A laboratory instrument has a head of about 5.5 kg that steps sideways on two rails. This part joins the frame's two uprights and holds the rails. Measure x from the instrument's centreline and heights from the top of its base.
- Uprights: front edges 10 mm wide at x = ±100, with M5 threads at heights 40 and 175.
- Rails: 230 mm long and 12 mm wide, centred at heights 75 and 202, each with nine M3 screws at 25 mm pitch.
- A nut block 26 mm wide and 36 mm high links the head in front to a drive screw behind, at height 138. It travels 45 mm about the centreline and must stop 2.5 mm beyond each end. A stalled motor pushes it with 450 x 2π x 0.9 / 12 = 212 N.
- Home sensor in front: M3 screws at x = -26.5, heights 31 and 50.
- Cables need the lowest 20 mm above the base, and a moving cable loop everything above height 230.
- 300 a year.

Two rails, two uprights and a moving nut block meet in one plane, so I make one flat plate, milled from 10 mm 6061-T6. At 300 a year that needs no tooling. It is 232 mm wide, which carries the 230 mm rails over their full length, and 196 mm high.

The nut block has to pass through the plate, so there is a window between the rails. Its width also sets the travel: 45 + 26 + 2 x 2.5 = 76 mm. The window's ends are then the hard stops, and no separate stops are needed. It is 48 mm high, 6 mm clear above and below the block. The corners have a 5 mm radius, so the block meets only the straight part of each end. A stall of 212 N on 36 x 10 mm of contact is 0.6 MPa.

The rail and sensor holes are M3 threads right through the plate. The four upright holes are 5.5 mm, for M5 screws from the front.

The model, in build123d:

```python
"""Portal plate. The top of the base is at z = 20, so each z is the height above the base plus 20; the front face is at y = 0."""

from build123d import *

BACK = (0, 1, 0)
SIDES = (-1, 1)
STANDING = (Align.CENTER, Align.CENTER, Align.MIN)
CUT = Mode.SUBTRACT
CLEAR = {3: 3.4, 4: 4.5, 5: 5.5}
THIN = 1
WELL_PITCH = 9
TRAVERSE, OVERRUN = 5 * WELL_PITCH, 2.5
HOME = -TRAVERSE / 2
RAIL_HOLES = [25 * k for k in range(-4, 5)]
PLATE_T = 10
HEAD_Z = (61, 297)
PORTAL_HALF = 116
PORTAL_Z = (44, 240)
CROSS_RAILS = (95, 222)
UPRIGHT_X = 100
PORTAL_SCREW_Z = (60, 195)
CROSS_Z = 158
BLOCK_W = 26
BLOCK_H = 36
SENSOR_HOLES = [(-9.5, 0), (9.5, 0)]
CROSS_SENSOR = (HOME - 4, HEAD_Z[0] - THIN / 2)


def on(point, way, x=None):
    """The place at point whose z runs along way."""
    return Plane(origin=point, x_dir=x, z_dir=way).location


def pegs(points, way, d, length, mode=Mode.ADD):
    with Locations(*[on(p, way) for p in points]):
        Cylinder(d / 2, length, align=STANDING, mode=mode)


def holes(points, way, d, depth):
    pegs(points, way, d, depth, CUT)


def panel(xs, ys, r=0, mode=Mode.ADD):
    """A rectangle in a sketch, from edge to edge."""
    with Locations((sum(xs) / 2, sum(ys) / 2)):
        size = abs(xs[1] - xs[0]), abs(ys[1] - ys[0])
        RectangleRounded(*size, r, mode=mode) if r else Rectangle(*size, mode=mode)


reach = (TRAVERSE + BLOCK_W) / 2 + OVERRUN
with BuildPart() as plate:
    with BuildSketch(Plane.XZ):
        panel((-PORTAL_HALF, PORTAL_HALF), PORTAL_Z, 3)
        panel((-reach, reach), (CROSS_Z - BLOCK_H / 2 - 6, CROSS_Z + BLOCK_H / 2 + 6), 5, CUT)
    extrude(amount=-PLATE_T)
    holes([(x, 0, z) for x in RAIL_HOLES for z in CROSS_RAILS], BACK, 3, PLATE_T)
    holes([(CROSS_SENSOR[0], 0, CROSS_SENSOR[1] + z) for z, _ in SENSOR_HOLES], BACK, 3, PLATE_T)
    holes([(s * UPRIGHT_X, 0, z) for s in SIDES for z in PORTAL_SCREW_Z], BACK, CLEAR[5], PLATE_T)

result = plate.part
```
